Background: a welding torch moves toward or away from the seam on a level hand slide. This body travels along a fixed block and carries the gearbox that tilts the torch.

Datum: the lead screw's axis and the end away from the hand wheel, in mm.
- Block: 33 wide, 20 long, reaching 6 past the axis; it enters from the open side. Stroke 50.
- Guide rods: two, 7 across, 84 long, at ±12.
- Screw: M8, 6 mm journal at the hand wheel, thrust washer 12 x 1 inside that wall.
- A 2 mm strip beside the block, on the + side, is set by five M3 screws, 14 apart, about mid-length.
- Gearbox: face 48 wide, 13 from the axis, tilt axis at 28. M3 screws at ±16, at 17 and 42.5, reach 6 in; 3 mm dowels at +17.5, 36 and -17.5, 12 reach 3 in.
- Load: 3 N m of tilt, and 30 N across the body at 67 from that face.
- 1,200 a year.

The gearbox must stay square to the slide, so its seat and the slide's bores are milled in one piece of 6061-T6, which also keeps the overhung mass low.

The seat is a pad 48 x 48 mm, raised 3.5 mm above the rest of the back. Behind it the wall is 6.5 mm thick. The M3 threads run right through, and the screws reach 6 mm in, so their tips stay 0.5 mm short of the sliding block's pocket. The dowel holes are blind, 3.5 mm deep. The torch's 30 N at 67 mm gives 2 N m, or about 63 N shared by two screws 32 mm from the other pair.

The pocket is 71 mm long: block, washer and 50 mm of stroke. It is 38 mm wide, which leaves room for the adjusting strip.

The pad is wider than the 46 mm body, so three of the five M3 set screws pass a 5 mm wall and two a 4 mm wall. The rod holes are reamed in line through both ends. An 8.3 mm hole in the far end lets the screw in.

The model, in FreeCAD:

```python
"""Cross body."""

import math
import FreeCAD as App
import Part
from FreeCAD import Vector

TIGHT = 0.02
CROSS_BACK = 57
BODY_L, BODY_W, BODY_OPEN, BODY_BACK, BODY_END, BODY_SIDE, BODY_FLOOR = 84, 46, 7, 9.5, 7, 4, 6.5
PAD_T = 3.5
CROSS_PAD = 48
CROSS_PAD_W = 48
PAD_BLEND, PAD_EDGE, BULGE_R, CAVITY_R = 2, 0.8, 8, 3.5  # the end wall bulges round the hand wheel's seat
ROD_D = 7
ROD_Y = 12
LEAD_HOLE = 8.3
JOURNAL_D = 6
LEAD_WASHER = (6.2, 12, 1)  # hardened; the lead screw's shoulder turns on it, inside the wall at the hand wheel
BODY_HEAD = BODY_END - LEAD_WASHER[2]
GIB_SCREWS = 5
GIB_PITCH = 14
SWIVEL_Y = 29
LID_T = 8
PAD_SCREWS = [(u, n) for u in (-14.5, 11) for n in (-16, 16)]
LID_DOWELS, LID_DOWEL_L, LID_DOWEL_IN = [(-8, -17.5), (16, 17.5)], 16, 5
LEAD_IN = 0.3
X, Y, Z = Vector(1, 0, 0), Vector(0, 1, 0), Vector(0, 0, 1)
NEG_X, NEG_Y, NEG_Z = Vector(-1, 0, 0), Vector(0, -1, 0), Vector(0, 0, -1)
SIDES = (-1, 1)


def outline(corners, origin, across, up):
    """A face through corners (x, y), or (x, y, radius) where they are rounded."""
    points = [origin + across * c[0] + up * c[1] for c in corners]
    path = []
    for i, corner in enumerate(corners):
        p = points[i]
        if len(corner) == 2:
            path.append((p, None, p))
            continue
        radius = corner[2]
        back = (points[i - 1] - p).normalize()
        ahead = (points[(i + 1) % len(points)] - p).normalize()
        half = back.getAngle(ahead) / 2
        inward = (back + ahead).normalize()
        reach = radius / math.tan(half)
        path.append((p + back * reach, p + inward * (radius / math.sin(half) - radius), p + ahead * reach))
    edges = []
    for i, (start, middle, end) in enumerate(path):
        if middle is not None:
            edges.append(Part.Arc(start, middle, end).toShape())
        edges.append(Part.LineSegment(end, path[(i + 1) % len(path)][0]).toShape())
    return Part.Face(Part.Wire(edges))


def both_sides(half):
    """Corners of a symmetric outline, from its right half."""
    return [*half, *[(-c[0], *c[1:]) for c in reversed(half)]]


def turn(profile):
    """Revolves (radius, z) corners about Z."""
    points = [Vector(r, 0, z) for r, z in profile]
    return Part.Face(Part.makePolygon(points + points[:1])).revolve(Vector(0, 0, 0), Z, 360)


def holes(spots, way, d, depth, lead_in=0, blind=False):
    """Like holes: their mouths, the way into the metal, and the size and depth of the bore or thread."""
    r = d / 2
    mouth = [(r + lead_in, 0), (r, lead_in)] if lead_in else [(r, 0)]
    floor = [(0, depth)]
    if blind:  # reamed, over a deeper pilot
        core, core_depth = round(d - 0.2, 1) / 2, depth + 1
        floor = [(core, depth), (core, core_depth), (0, core_depth + core * math.tan(math.radians(20)))]
    cutter = turn([(0, 0), *mouth, (r, depth), *floor])
    turned = App.Rotation(Z, way)
    return [cutter.transformed(App.Placement(Vector(*spot), turned).toMatrix()) for spot in spots]


def on_pad(spots):
    return [(BODY_BACK + PAD_T, -n, CROSS_BACK - SWIVEL_Y - u) for u, n in spots]


RODS = [s * ROD_Y for s in SIDES]
BODY_TOP_HOLES = holes([(0, 0, BODY_L)], NEG_Z, JOURNAL_D, BODY_HEAD, LEAD_IN)
BODY_ROD_HOLES = holes([(0, y, BODY_L) for y in RODS], NEG_Z, ROD_D, BODY_L, LEAD_IN)  # in line through both ends
CROSS_HOLES = holes([(0, 0, 0)], Z, LEAD_HOLE, BODY_END)
CROSS_PAD_HOLES = (holes(on_pad(PAD_SCREWS), NEG_X, 3, BODY_BACK + PAD_T - BODY_FLOOR, LEAD_IN)
                   + holes(on_pad(LID_DOWELS), NEG_X, 3 + TIGHT, LID_DOWEL_L - LID_DOWEL_IN - LID_T + 0.5,
                           LEAD_IN, blind=True))
GIB_SPOTS = [GIB_PITCH * (k - (GIB_SCREWS - 1) / 2) for k in range(GIB_SCREWS)]
CAVITY_W = BODY_W - 2 * BODY_SIDE


def gib_holes(pad_l, pad_w):
    """Through the side wall, which is thicker beside a wide pad."""
    cutters = []
    for z in (BODY_L / 2 + along for along in GIB_SPOTS):
        y = (pad_w if z < pad_l else BODY_W) / 2
        cutters += holes([(0, y, z)], NEG_Y, 3, y - CAVITY_W / 2, LEAD_IN)
    return cutters


CROSS_GIB_HOLES = gib_holes(CROSS_PAD, CROSS_PAD_W)


def end_bulge():
    """The bulge of the end wall, blended into its open side."""
    y = math.sqrt((BULGE_R + CAVITY_R) ** 2 - (BODY_OPEN + CAVITY_R) ** 2)
    centre = Vector(-BODY_OPEN - CAVITY_R, y, 0)
    a = Vector(-BODY_OPEN, y, 0)
    b = centre * (BULGE_R / (BULGE_R + CAVITY_R))
    m = centre + ((a - centre) + (b - centre)).normalize() * CAVITY_R
    a2, b2, m2 = [Vector(p.x, -p.y, 0) for p in (a, b, m)]
    edges = [
        Part.Arc(a, m, b).toShape(),
        Part.Arc(b, Vector(-BULGE_R, 0, 0), b2).toShape(),
        Part.Arc(b2, m2, a2).toShape(),
        *Part.makePolygon([a2, Vector(0, -y, 0), Vector(0, y, 0), a]).Edges,
    ]
    bulge = Part.Face(Part.Wire(edges)).extrude(Z * BODY_HEAD)
    return bulge.translated(Vector(0, 0, BODY_L - BODY_HEAD))


def slide_body(pad_l, pad_w):
    top = BODY_BACK + PAD_T
    open_side = Vector(-BODY_OPEN, 0, 0)
    ramp = [(pad_w / 2, pad_l), (BODY_W / 2, pad_l + pad_w - BODY_W, 6)] if pad_w > BODY_W else []
    corners = both_sides([(pad_w / 2, 0, 1.5), *ramp, (BODY_W / 2, BODY_L, 1.5)])
    body = outline(corners, open_side, Y, Z).extrude(X * (BODY_OPEN + top))

    corners = [(BODY_BACK, pad_l, PAD_BLEND), (top, pad_l), (top, BODY_L), (BODY_BACK, BODY_L)]
    step = outline(corners, Vector(0, -pad_w, 0), X, Z).extrude(Y * (2 * pad_w))
    body = body.cut(step).removeSplitter()
    body = body.makeChamfer(PAD_EDGE, [e for e in body.Edges if e.CenterOfMass.x > top - 0.01])

    corners = both_sides([(CAVITY_W / 2, BODY_END, CAVITY_R), (CAVITY_W / 2, BODY_L - BODY_HEAD, CAVITY_R)])
    cavity = outline(corners, open_side, Y, Z).extrude(X * (BODY_OPEN + BODY_FLOOR))
    body = body.cut(cavity).fuse(end_bulge()).removeSplitter()
    return body.cut(BODY_TOP_HOLES + BODY_ROD_HOLES)


body = slide_body(CROSS_PAD, CROSS_PAD_W)
result = body.cut(CROSS_HOLES + CROSS_PAD_HOLES + CROSS_GIB_HOLES)
Part.show(result)
```
